Two cable chains lie side by side along a welding gantry's bridge and need a trough, six a year, that holds 300 N of chains and cables. Lengths count from mid-bridge, depths from the bridge's upright face: M8 threads in the face are at −900, −350, 200, 750 and 1,300 mm, and the chains' undersides run 49 mm below them, between depths of 16 and 216 mm. Each chain's fixed end takes two M6 screws at −175 mm, at depths of 36 and 86 mm and of 141 and 191 mm. The moving loops reach 1,220 mm. Welding leads rise from below at −520 mm, in a bundle between depths of 54 and 184 mm; grit and spatter fall on everything.

The trough is one folded sheet of 3 mm S235: a 70 mm back for the screws, a 225 mm floor and a 32 mm outer lip. The lip keeps the outer chain in and stiffens the free edge.

The load acts about 115 mm from the wall. The chains lie on some 1,400 mm of the tray and only the screws hold its back, so a screw among them takes 550 mm of the load: 300 N × 550/1,400 × 115 mm is about 13,600 N·mm. On the 100 mm or so of bend that one screw holds, 100 × 3²/6 = 150 mm³, that gives about 90 MPa, well under the 235 MPa at which S235 yields.

The tray runs from −1,000 to 1,420 mm, so it goes 100 mm or more past the end screws and supports the loops over their whole stroke. The five fixing holes are 9 mm for M8, and the chains' screws get 6.6 mm holes.

The leads come up through a 170 × 200 mm window with 20 mm corners, which leaves room for an edge grommet. Laser and press brake need no tooling of their own for so few.

CAD program (OpenSCAD, mm):

```openscad
// Chain tray.

$fn = 96;
eps = 0.01;

BRIDGE = [300, 400, 8];
BRIDGE_FACE = BRIDGE[0] / 2;
TRAY_T = 3;
TRAY_OPENING = [170, 200, 20];
TRAY = [225, 32];
TRAY_Y = [-1000, 1420];
TRAY_Z = 1453;
TRAY_SCREWS = [-900, -350, 200, 750, 1300];
TRAY_SCREW_Z = 1505;
TRAY_WINDOW = -520;
TRAY_BACK = 70;
// x, start
FAR_CHAIN = [-316, -160];
NEAR_CHAIN = [-211, -160];
CHAIN_SCREWS = [-25, 25];
CLEAR_6 = 6.6;
CLEAR_8 = 9;

width = TRAY[0];
lip = TRAY[1];

function arc(centre, r, from, to, steps = $fn / 4) =
    [for (i = [0 : steps])
        let (a = from + (to - from) * i / steps)
        centre + r * [cos(a), sin(a)]];

module rounded(width, height, radius) {
    offset(r = radius)
        square([width - 2 * radius, height - 2 * radius], center = true);
}

// Section of bent sheet: the inside radius is one thickness.
module folded(t) {
    r = t;
    front = [-width + r + t, r + t];
    back = [-r - t, r + t];
    polygon(concat(
        [[-width, lip]],
        arc(front, r + t, 180, 270),
        arc(back, r + t, 270, 360),
        [[0, TRAY_BACK], [-t, TRAY_BACK]],
        arc(back, r, 360, 270),
        arc(front, r, 270, 180),
        [[-width + t, lip]]
    ));
}

difference() {
    translate([0, TRAY_Y[1], 0])
        rotate([90, 0, 0])
            linear_extrude(TRAY_Y[1] - TRAY_Y[0])
                folded(TRAY_T);

    for (y = TRAY_SCREWS)
        translate([eps, y, TRAY_SCREW_Z - TRAY_Z])
            rotate([0, -90, 0])
                cylinder(d = CLEAR_8, h = TRAY_T + 2 * eps);

    for (chain = [FAR_CHAIN, NEAR_CHAIN], dx = CHAIN_SCREWS)
        translate([chain[0] + BRIDGE_FACE + dx, chain[1] - 15, -eps])
            cylinder(d = CLEAR_6, h = TRAY_T + 2 * eps);

    // the welding leads come up here
    translate([-width / 2, TRAY_WINDOW, -eps])
        linear_extrude(TRAY_T + 2 * eps)
            rounded(TRAY_OPENING[0], TRAY_OPENING[1], TRAY_OPENING[2]);
}
```
